Forty thousand of these are needed a year, one in each pivot of a folding cutlery set. The part sits on a fixed 3.96 mm post, inside the 5.5 mm bore of a steel tool that is ground to 1.3 mm thick, within 0.005. A screw clamps it with about 1000 N between two 16 mm washers, while the tool, whose root ends 6.3 mm behind the pivot, must go on turning freely between them. A tool's tip, up to 98.6 mm from the pivot, may wobble 0.5 mm either way; a spring loads the pivot sideways with about 93 N, the tool's snap shut with up to 700 N, and the joint is often washed dry of oil.

This piece separates two jobs: the screw clamps it hard, and the tool turns on it with a set amount of play. So its length matters most. I make it 1.34 mm, within 0.01, which is 0.04 longer than the tool is thick.

At the worst pairing the play is 0.025 mm, and the clamped washers may dish and take about 0.009 of that, so the screw still never grips the tool. At the other extreme it is 0.055. The tool bears over 14.3 mm, from its root to the washers' far rims, and 0.055 / 14.3 x 98.6 gives 0.38 mm at the tip.

Phosphor bronze runs against hardened steel with little oil and doesn't rust. The outside is 5.46 mm, 0.04 under the bore; 93 N over 5.46 x 1.3 mm is only 13 MPa, and the snap's 700 N about 100. The 4 mm hole leaves a wall of 0.73 mm. It is turned and reamed from bar, faced square to the bore, and gauged for length.

The part in CadQuery (millimetres):

```python
"""Bush."""

import cadquery as cq

SEAT_D = 4
BUSH_D = 5.46
END_PLAY = 0.04
TANG_T = 1.3  # the tool's thickness round its pivot, where both its faces are ground and the washers bear
BUSH_L = TANG_T + END_PLAY

result = (
    cq.Workplane("XY")
    .circle(BUSH_D / 2)
    .circle(SEAT_D / 2)
    .extrude(BUSH_L)
)
```
